A laboratory tube furnace stands on a welded sheet-metal cabinet; together they weigh about 135 kg. This part closes the cabinet's underside and ties its four walls together.

- Datum: centre of the underside; x along the cabinet, y to the rear.
- Inner faces of the front and rear walls: y = ±308.5 mm. Inner faces of the side walls: x = ±573.5 mm.
- Four feet stand at x = ±538, y = ±265 mm. Each screws into an M16 weld nut under this part, with a centring collar 18.8 mm across and 1.8 mm high.
- A stiffening channel, 71 mm wide and 600 mm long, must bed flat on top over each pair of feet.
- If someone pushes the open lid backward, the two rear feet take the whole weight and some anchor pull: about 700 N each.
- Nuts on the rear wall begin 45 mm above the underside.
- Dry indoor air.
- 60 a year.

The floor has to join four walls and pass the foot loads into two channels. At 60 a year a forming die doesn't pay, so I laser-cut DC01 sheet, fold two edges on the brake and weld it in. Powder coating follows.

The sheet is 2 mm thick because of the nuts' collars. They are 1.8 mm high and end 0.2 mm below the top face. In 1.5 mm sheet they would stand 0.3 mm proud and lift the channels.

The long edges fold up into lips, 25 mm high overall. At 617 mm across they touch both walls, which gives a lapped seam over the full 1,147 mm and stiffens the edges. They end 20 mm below the rear wall's nuts. With 2 mm inside bends, 609 mm stays flat between the lips, enough for the 600 mm channels.

The four foot holes are 19 mm, so the 18.8 mm collars locate the nuts for welding.

The model, in build123d:

```python
"""Cabinet floor."""

from math import atan2, cos
from build123d import *

SHEET = 1.5  # the cabinet's walls
STOUT = 2.0  # this floor
SIDES = (-1, 1)
CAB_L = 1150
CAB_W = 620
CAB_IN_X, CAB_IN_Y = CAB_L / 2 - SHEET, CAB_W / 2 - SHEET
FLOOR_LIP = 25
FOOT_X = 538
FOOT_Y = 265
FOOT_HOLE = 19


def both_sides(half, *middle):
    """Half an outline, what lies on its middle line, and the half mirrored."""
    return [*half, *middle, *[(-p[0], *p[1:]) for p in reversed(half)]]


def band(points, t, r):
    """Section of bent sheet, t thick to the left of the points; r, or a corner's third figure, is the inside radius."""
    corners = [Vector(p[0], p[1]) for p in points]
    ways = [(b - a).normalized() for a, b in zip(corners, corners[1:])]
    lefts = [Vector(-way.Y, way.X) for way in ways]
    edges, ends = [], []
    for depth in (0, t):
        here = start = corners[0] + lefts[0] * depth
        for k in range(1, len(points) - 1):
            turn = atan2(ways[k - 1].cross(ways[k]).Z, ways[k - 1].dot(ways[k]))
            inner = points[k][2] if len(points[k]) > 2 else r
            reach = inner + t if turn > 0 else -inner
            middle = (lefts[k - 1] + lefts[k]).normalized()
            centre = corners[k] + middle * (reach / cos(turn / 2))
            arc = [centre - left * (reach - depth) for left in (lefts[k - 1], middle, lefts[k])]
            edges += [Edge.make_line(here, arc[0]), Edge.make_three_point_arc(*arc)]
            here = arc[2]
        end = corners[-1] + lefts[-1] * depth
        edges.append(Edge.make_line(here, end))
        ends.append((start, end))
    face = Face(Wire(edges + [Edge.make_line(a, b) for a, b in zip(*ends)]))
    return face if face.normal_at().Z > 0 else -face


def channel(width, height, t):
    """Section of a U that stands on its back."""
    return band(both_sides([(-width / 2, height), (-width / 2, 0)]), t, t)


FEET = [(s * FOOT_X, t * FOOT_Y) for s in SIDES for t in SIDES]

with BuildPart() as floor:
    extrude(Plane.YZ * channel(2 * CAB_IN_Y, FLOOR_LIP, STOUT), CAB_IN_X, both=True)
    with Locations(FEET):
        Hole(FOOT_HOLE / 2)

result = floor.part
```
